Needed: the end cover that closes the wiring side of a small wing servo and holds its rear mounting screw. 6,000 a year. Depths run from the seam, in mm; x = y = 0 is the section's centre.

- Body above: 30 x 13.5, corners R1.8; spigots Ø2.5 x 0.6 at (-13.2, ±4.95); M1.6 x 10 screws at (±13.2, ±4.95), to enter it by 4.
- Motor Ø13 at (6.8, 0) reaches 5.5 deep; its two live tags go 0.9 further, at y ±3.9.
- Self-adhesive polyimide disc, Ø9.5 x 0.06, on this part's floor under the tags.
- Two Ø0.7 wires run from the tags to the board.
- Board: 1 thick at y 2.6, x -11.8 to -1.6, down to 5.3; side tabs x -13.5 to -0.35, down to 4.2.
- Lead grommet on the -x side: its neck, 3.3 thick, dips 0.8 below the seam.
- Wing frame: one M3 screw across the thickness at x 0, depth 10.5, seat 1.1 below mid-thickness, 18 N; its head starts at depth 7.75.
- Black, must not chip.

The M3 head starts at 7.75, so the body ends at 7.3 and everything inside has to fit that depth. Milled 6061-T6 allows the thin floors this needs, and black anodising cannot flake.

The motor's bore is 13.1 and ends 0.1 beyond its tail. A 10 mm room below clears the tags and leaves a 0.5 floor. The tags end only 0.4 above that metal, and anodising can be scratched through, so the polyimide disc must be in place before the cover goes on. At the broad faces the bore would leave 0.2 of wall, so 3.4 wide windows remove it.

The board's bay stops 0.5 above the notches that sink the screw heads. Grooves 1.2 wide and 4.3 deep hold the board's tabs. A slot 3.2 wide, as deep as the tag room, takes the wires through the web between motor and bay.

The grommet's notch is 3 wide and 0.65 deep, so it squeezes the rubber. The ear is 8.4 wide and 2.2 thick: 18 N at 3.2 mm gives only about 8.5 MPa.

The part in CadQuery (millimetres):

```python
"""Bottom case. z runs up from its outer end face: the seam is at z = 7.3, and the ear lies below z = 0."""

import cadquery as cq

WIDTH, THICK, EDGE_R = 30, 13.5, 1.8
BOTTOM_H = 7.3
NOTCH, NOTCH_DEPTH, NOTCH_R, END_CHAMFER = 3.5, 1.3, 1.6, 0.45
SLOT_W, SLOT_DEPTH, SLOT_R = 3.4, 0.45, 0.5  # the motor's window
LUG_T, LUG_R, LUG_HOLE = 2.2, 1.5, 3.1
TAIL_W, TAIL_L = 8.4, 6.4  # the single lug on the bottom face
ROOM_R, ROOM_X = 5.9, 7.4  # round end of the electronics bay
BAY_WALL_X, BAY_R, BAY_FLOOR = -1, 2.1, 1.8  # the floor lies above the corner notches
PASSAGE_Y, PASSAGE_W, PASSAGE_L = -2.7, 3.2, 12  # way for the motor wires through the web
LEAD_IN = 0.15
SCREW_HOLE = 1.7
CORNERS = [(sx * (WIDTH / 2 - EDGE_R), sy * (THICK / 2 - EDGE_R)) for sx, sy in ((1, 1), (-1, 1), (-1, -1), (1, -1))]
SOCKET_D = 2.6
SOCKET_H = 0.7
SPIGOTS = {"top": CORNERS[::2], "bottom": CORNERS[1:3]}
MOTOR_X = 6.8
MOTOR_FACE = 20.8
MOTOR_L = 19
MOTOR_BORE, MOTOR_END_GAP = 13.1, 0.1  # play round the motor and beyond its tail
TERMINAL_ROOM_D, TERMINAL_FLOOR = 10, 0.5
MOTOR_TAIL = MOTOR_FACE - MOTOR_L
MOTOR_FLOOR = MOTOR_TAIL - MOTOR_END_GAP  # the bore ends 0.4 above the corner notches, so the last 1.3 of the window shows the case
LEAD_AT = 9.4
OUTLET_T, OUTLET_W = 3, 5.5  # the cases squeeze the neck onto the lead by a fifth of its rubber
BOARD_Y = 2.6
GROOVE_W, GROOVE_DEPTH, GROOVE_X = 1.2, 4.3, (-13.35, -0.5)
ON_FLOOR = (True, True, False)

notches = (
    cq.Workplane()
    .rarray(WIDTH, THICK, 2, 2)
    .box(2 * NOTCH, 2 * NOTCH, NOTCH_DEPTH, centered=ON_FLOOR)
    .edges("|Z")
    .fillet(NOTCH_R)
)
case = (
    cq.Workplane()
    .box(WIDTH, THICK, BOTTOM_H, centered=ON_FLOOR)
    .edges("|Z")
    .fillet(EDGE_R)
    .cut(notches)
    .faces("<Z")
    .edges()
    .chamfer(END_CHAMFER)
)

# Lug
lug = (
    cq.Workplane(origin=(0, 0, -TAIL_L / 2))
    .box(TAIL_W, LUG_T, TAIL_L)
    .edges("|Y and <Z")
    .fillet(LUG_R)
    .faces("<Y")
    .workplane()
    .hole(LUG_HOLE)
)
case = case.union(lug)

# Motor bore, with room for the tags under it and its windows running out through the floor's rim
bore = (
    cq.Workplane("XZ", origin=(MOTOR_X, 0, 0))
    .polyline(
        [
            (0, BOTTOM_H),
            (MOTOR_BORE / 2 + LEAD_IN, BOTTOM_H),
            (MOTOR_BORE / 2, BOTTOM_H - LEAD_IN),
            (MOTOR_BORE / 2, MOTOR_FLOOR),
            (TERMINAL_ROOM_D / 2, MOTOR_FLOOR),
            (TERMINAL_ROOM_D / 2, TERMINAL_FLOOR),
            (0, TERMINAL_FLOOR),
        ]
    )
    .close()
    .revolve(360, (0, 0, 0), (0, 1, 0))
)
slot = cq.Workplane(origin=(MOTOR_X, 0, MOTOR_FLOOR)).box(SLOT_W, THICK, BOTTOM_H, centered=ON_FLOOR)
windows = (
    cq.Workplane(origin=(MOTOR_X, 0, 0))
    .rarray(1, THICK - 2 * SLOT_DEPTH + SLOT_W, 1, 2)
    .box(SLOT_W, SLOT_W, MOTOR_FLOOR, centered=ON_FLOOR)
    .edges("|Z")
    .fillet(SLOT_R)
)
case = case.cut(bore).cut(slot).cut(windows)

# Bay, wire passage, board grooves and the grommet's notch
seam = cq.Workplane(origin=(0, 0, BOTTOM_H))
case = (
    case.copyWorkplane(seam)
    .moveTo(-ROOM_X, -ROOM_R)
    .lineTo(BAY_WALL_X - BAY_R, -ROOM_R)
    .tangentArcPoint((BAY_R, BAY_R))
    .lineTo(BAY_WALL_X, ROOM_R - BAY_R)
    .tangentArcPoint((-BAY_R, BAY_R))
    .lineTo(-ROOM_X, ROOM_R)
    .threePointArc((-ROOM_X - ROOM_R, 0), (-ROOM_X, -ROOM_R))
    .close()
    .cutBlind(BAY_FLOOR - BOTTOM_H)
    .pushPoints([(0, PASSAGE_Y)])
    .slot2D(PASSAGE_L, PASSAGE_W)
    .cutBlind(TERMINAL_FLOOR - BOTTOM_H)
    .pushPoints([(sum(GROOVE_X) / 2, BOARD_Y)])
    .slot2D(GROOVE_X[1] - GROOVE_X[0] + GROOVE_W, GROOVE_W)
    .cutBlind(-GROOVE_DEPTH)
    .cut(cq.Workplane(origin=(-WIDTH / 2, 0, LEAD_AT)).box(ROOM_R, OUTLET_T, OUTLET_W))
)

# Screw holes and the spigots' sockets
case = (
    case.copyWorkplane(seam)
    .pushPoints(CORNERS)
    .circle(SCREW_HOLE / 2)
    .cutBlind(-BOTTOM_H)
    .pushPoints(SPIGOTS["bottom"])
    .circle(SOCKET_D / 2)
    .cutBlind(-SOCKET_H)
)

result = case
```
